- Holds a 3 kg battery, 150 x 180 x 75 mm, on a robot's chassis. The battery slides out backward; the cage must come out the same way, with the electronics on it.
- Datum: chassis top, midway between the wheels; back is +y. The battery spans y -35 to 145.
- Chassis screws: M4 at (±88, 34), (±88, 114). Motor leads rise at x ±84, y 0.
- On top: wheel driver, M4, 136 x 60 about y 16; power board, M3, 130 x 58 about y 103. Foam pads under the roof need 7 mm.
- Behind: hatch, M4 at x ±88, z 17 and 67; battery strap, M4 at x ±88, z 42. Both seat at y 184.
- Room: pillars leave x ±102 and y from -47.
- Load: 92 N forward at the peak of a bump, in which rubber buffers stop the robot from 0.35 m/s in 4 mm.
- 1,000 a year.

One bent sheet can be the battery's sides, a shelf for the electronics and the hatch's mounting. I use 2 mm S235, laser-cut, bent and zinc-plated.

It is a hat section, 156 mm over its sides, with 1 mm free on each side of the battery. The roof is 84 mm above the chassis: 75 for the battery, 7 for the squeezed foam and 2 of sheet. Feet turn outward to x ±95, inside the pillars. They begin at y 24, behind the motors' leads.

A 90 mm wide tab bent down at the front stops the battery in a bump. The back is open between two ears, which hold the hatch and the strap; with both off, the battery passes.

Sheet of 2 mm is too thin for M4 threads, so the holes take pressed-in nuts, and standoffs under the power board. Nothing then needs holding from behind when the cage is drawn out. Two windows are cut in each side.

CAD program (OpenSCAD, mm):

```openscad
// Battery cage. A drawer: it comes out through the hatch with the wheel driver and the power board on it. Its ears carry the hatch.

$fn = 96;
eps = 0.1;

SIDES = [1, -1];
SHEET = 2;
STANDOFF_D = 4.2;
CLINCH_HOLE = 5.4;

// Each point and its twin on the other side.
function mirrored(points) = [for (p = points) for (side = SIDES) [side * p[0], p[1]]];

// The four corners of a hole pattern.
function grid(dx, dy, centre = [0, 0]) =
    [for (j = SIDES) for (i = SIDES) [centre[0] + i * dx / 2, centre[1] + j * dy / 2]];

CHASSIS_Z = 65;
CHASSIS_T = 6;
CHASSIS_TOP = CHASSIS_Z + CHASSIS_T;
LEAD_NOTCH = [80, 20];
BATTERY = [150, 180, 75];
BATTERY_Y = 55;
PAD_GAP = 7;
CAGE_X = BATTERY[0] / 2 + 1 + SHEET;
CAGE_Y = [BATTERY_Y - BATTERY[1] / 2, 140];
CAGE_FOOT = 95;
CAGE_TOP = CHASSIS_TOP + BATTERY[2] + PAD_GAP + SHEET;
CAGE_NUT_X = 88;
CAGE_EAR_Y = 184;
CAGE_EAR_Z = [78, 148];
CAGE_FOOT_Y = LEAD_NOTCH[1] + 4;  // its feet begin behind the motors' leads
CAGE_SCREWS = mirrored([[CAGE_NUT_X, 34], [CAGE_NUT_X, 114]]);
RETAINER_Z = (CAGE_EAR_Z[0] + CAGE_EAR_Z[1]) / 2;
DRIVER_Y = 16;
DRIVER_HOLES = [136, 60];
POWER_BOARD_Y = 103;
POWER_HOLES = [130, 58];
HATCH_SCREWS = grid(2 * CAGE_NUT_X, 50, [0, RETAINER_Z]);
RETAINER_SCREWS = mirrored([[CAGE_NUT_X, RETAINER_Z]]);
DRIVER_SCREWS = grid(DRIVER_HOLES[0], DRIVER_HOLES[1], [0, DRIVER_Y]);
POWER_SCREWS = grid(POWER_HOLES[0], POWER_HOLES[1], [0, POWER_BOARD_Y]);

mid = SHEET / 2;
top = CAGE_TOP - CHASSIS_TOP;
front = CAGE_Y[0] + 2 * SHEET;

function unit(v) = v / norm(v);
function left(v) = [-v[1], v[0]];

// The arc of a square bend at b, shifted to the left of the path a-b-c.
function bend(a, b, c, r, shift) =
    let (u = unit(a - b), w = unit(c - b),
         centre = b + r * (u + w),
         radius = r - shift * sign(cross(b - a, c - b)))
    [for (t = [0 : 360 / $fn : 90]) centre - radius * (w * cos(t) + u * sin(t))];

// One face of a bent sheet, shifted to the left of its middle.
function face(p, r, shift) =
    let (n = len(p) - 1)
    concat(
        [p[0] + shift * left(unit(p[1] - p[0]))],
        [for (i = [1 : n - 1]) each bend(p[i - 1], p[i], p[i + 1], r, shift)],
        [p[n] + shift * left(unit(p[n] - p[n - 1]))]
    );

// The section of a bent sheet whose middle runs through the points; the inner radius is one thickness.
module strip(points, thickness = SHEET) {
    a = face(points, 1.5 * thickness, thickness / 2);
    b = face(points, 1.5 * thickness, -thickness / 2);
    polygon(concat(a, [for (i = [len(b) - 1 : -1 : 0]) b[i]]));
}

// A slot with round ends, lying along x.
module pill(size) {
    hull()
        for (side = SIDES)
            translate([side * (size[0] - size[1]) / 2, 0])
                circle(d = size[1]);
}

// A cutter through one sheet that lies on z = 0.
module hole(d) {
    translate([0, 0, -eps])
        cylinder(d = d, h = SHEET + 2 * eps);
}

module sheets() {
    translate([0, CAGE_Y[1], 0])
        rotate([90, 0, 0])
            linear_extrude(CAGE_Y[1] - front)
                strip([
                    [CAGE_FOOT, mid], [CAGE_X - mid, mid], [CAGE_X - mid, top - mid],
                    [-(CAGE_X - mid), top - mid], [-(CAGE_X - mid), mid], [-CAGE_FOOT, mid]
                ]);

    // front stop
    rotate([90, 0, 90])
        linear_extrude(2 * 45, center = true)
            strip([[front + 1, top - mid], [CAGE_Y[0] - mid, top - mid], [CAGE_Y[0] - mid, top - 30]]);

    // ears
    for (side = SIDES)
        translate([0, 0, CAGE_EAR_Z[0] - CHASSIS_TOP])
            linear_extrude(CAGE_EAR_Z[1] - CAGE_EAR_Z[0])
                strip([
                    [side * (CAGE_X - mid), CAGE_Y[1] - 1],
                    [side * (CAGE_X - mid), CAGE_EAR_Y - mid],
                    [side * CAGE_FOOT, CAGE_EAR_Y - mid]
                ]);
}

difference() {
    sheets();

    translate([-CAGE_FOOT - eps, CAGE_Y[0], -eps])
        cube([2 * (CAGE_FOOT + eps), CAGE_FOOT_Y - CAGE_Y[0], 3.5 * SHEET + eps]);

    for (p = CAGE_SCREWS)
        translate([p[0], p[1], 0])
            hole(CLINCH_HOLE);

    for (p = concat(HATCH_SCREWS, RETAINER_SCREWS))
        translate([p[0], CAGE_EAR_Y, p[1] - CHASSIS_TOP])
            rotate([90, 0, 0])
                hole(CLINCH_HOLE);

    for (p = DRIVER_SCREWS)
        translate([p[0], p[1], top - SHEET])
            hole(CLINCH_HOLE);

    for (p = POWER_SCREWS)
        translate([p[0], p[1], top - SHEET])
            hole(STANDOFF_D);

    for (y = [16, 92])
        translate([0, y, top / 2])
            rotate([90, 0, 90])
                linear_extrude(2 * CAGE_FOOT, center = true)
                    pill([52, 36]);
}
```
